The back of a 430 x 79 mm rack case carries all its connectors and an RF sensor box of about 0.4 kg. From the wall's centre, x to the right as seen from the front, it meets:

M4 screws into the side walls at (±206, ±25); a receptacle with a 32 mm body at (-150, -1), with M3 screws on a 31.75 mm square; another with a 25 mm body at (-85, -7), on a 27 mm square; the sensor box centred at (82, 2.5), with M3 pillars on 88 x 53 mm; its cable grommet, for a 9.5 mm hole in 1.5 mm sheet, at (72, 18.5); an M4 earth stud at (-188, 0); and M3 cable-clamp studs at (-64, 13) and (94, 9).

Connectors and box are fitted from outside. Cover and bottom plate each have a hole for an M3 screw at x = 0, 8.5 mm in from the outer face. The side walls' ledges reach 15 mm in from each end. 100 a year, indoors.

The grommet is made for 1.5 mm sheet, so that sets the thickness, in aluminium 5052-H32. The wall is laser cut in one pass, with every hole in its final place, and then folded twice.

A flat sheet 430 mm long would flex when cables are pushed on. A 15 mm ledge along top and bottom stiffens it and gives cover and bottom plate a thread at mid-span. The ledges are 399 mm long, which leaves 0.5 mm to the side walls' ledges at each end. Reliefs beside the bends let the wall's ends stay flat.

Connectors and sensor pillars screw in from outside, so their holes are 4.2 mm for M3 clinch nuts pressed in from inside, and nobody has to hold a loose nut. The receptacle openings have 0.25 mm clearance all round. The earth and clamp studs get plain 4 and 3 mm clinch holes.

The model, in CadQuery:

```python
"""Rear wall."""

import cadquery as cq

M4_CLEAR = 4.5
M3_CLINCH = 4.2
PANEL_H = 88
PANEL_R = 1
MID_Z = PANEL_H / 2
BODY_W, WALL_H = 430, 79
SHEET = 1.5
LEDGE = 15
NOTCH = 4
LEDGE_INSET, FLANGE_INSET = 8.5, 9  # of the clinch nuts, from the outside of their wall
SCREW_X = BODY_W / 2 - FLANGE_INSET
WALL_SCREW_PITCH = 50
CONTROL = dict(x=-150, z=43, holes=31.75, back=32)
SELECT = dict(x=-85, z=37, holes=27, back=25)
EARTH_X = -188
EARTH_D = 4
CLAMP_STUDS = {"Select": (-64, 57), "Sensor": (94, 53)}
BOX_AT = (82, 46.5)
PILLAR_PITCH = (88, 53)
PILLARS = [(i * PILLAR_PITCH[0] / 2, k * PILLAR_PITCH[1] / 2) for i in (-1, 1) for k in (-1, 1)]
LEAD_AT = (-10, 16)
GROMMET_HOLE = 9.5
STUD_D = 3


def channel(width, length, ledge=LEDGE, t=SHEET):
    """A web on z = 0 with a ledge folded up along each edge, at an inside radius of one thickness."""
    inside = (
        cq.Workplane("XY", origin=(0, 0, t))
        .box(length, width - 2 * t, ledge - t, centered=(True, True, False))
        .edges("|X and <Z")
        .fillet(t)
    )
    return (
        cq.Workplane("XY")
        .box(length, width, ledge, centered=(True, True, False))
        .edges("|X and <Z")
        .fillet(2 * t)
        .cut(inside)
    )


ledge_l = BODY_W - 2 * LEDGE - 1
wall = (
    cq.Workplane("XY")
    .box(BODY_W, WALL_H, SHEET, centered=(True, True, False))
    .edges("|Z")
    .fillet(PANEL_R)
)
reliefs = (  # bend reliefs
    cq.Workplane("XY")
    .rarray(1, WALL_H, 1, 2)
    .rect(ledge_l + 2 * SHEET, 2 * NOTCH)
    .extrude(SHEET)
)
ledge_holes = (
    cq.Workplane("XZ")
    .center(0, LEDGE_INSET)
    .circle(M3_CLINCH / 2)
    .extrude(WALL_H, both=True)
)
wall = wall.cut(reliefs).union(channel(WALL_H, ledge_l)).cut(ledge_holes)

holes = cq.Workplane("XY").rarray(2 * SCREW_X, WALL_SCREW_PITCH, 2, 2).circle(M4_CLEAR / 2)
for shell in (CONTROL, SELECT):
    x, y, h = shell["x"], shell["z"] - MID_Z, shell["holes"] / 2
    holes = (
        holes.pushPoints([(x, y)])
        .circle(shell["back"] / 2 + 0.25)
        .pushPoints([(x + i * h, y + k * h) for i in (-1, 1) for k in (-1, 1)])
        .circle(M3_CLINCH / 2)
    )
box_x, box_y = BOX_AT[0], BOX_AT[1] - MID_Z
holes = (
    holes.pushPoints([(EARTH_X, 0)])
    .circle(EARTH_D / 2)
    .pushPoints([(x, z - MID_Z) for x, z in CLAMP_STUDS.values()])
    .circle(STUD_D / 2)
    .pushPoints([(box_x + x, box_y + y) for x, y in PILLARS])
    .circle(M3_CLINCH / 2)
    .pushPoints([(box_x + LEAD_AT[0], box_y + LEAD_AT[1])])
    .circle(GROMMET_HOLE / 2)
    .extrude(SHEET)
)

result = wall.cut(holes)
```
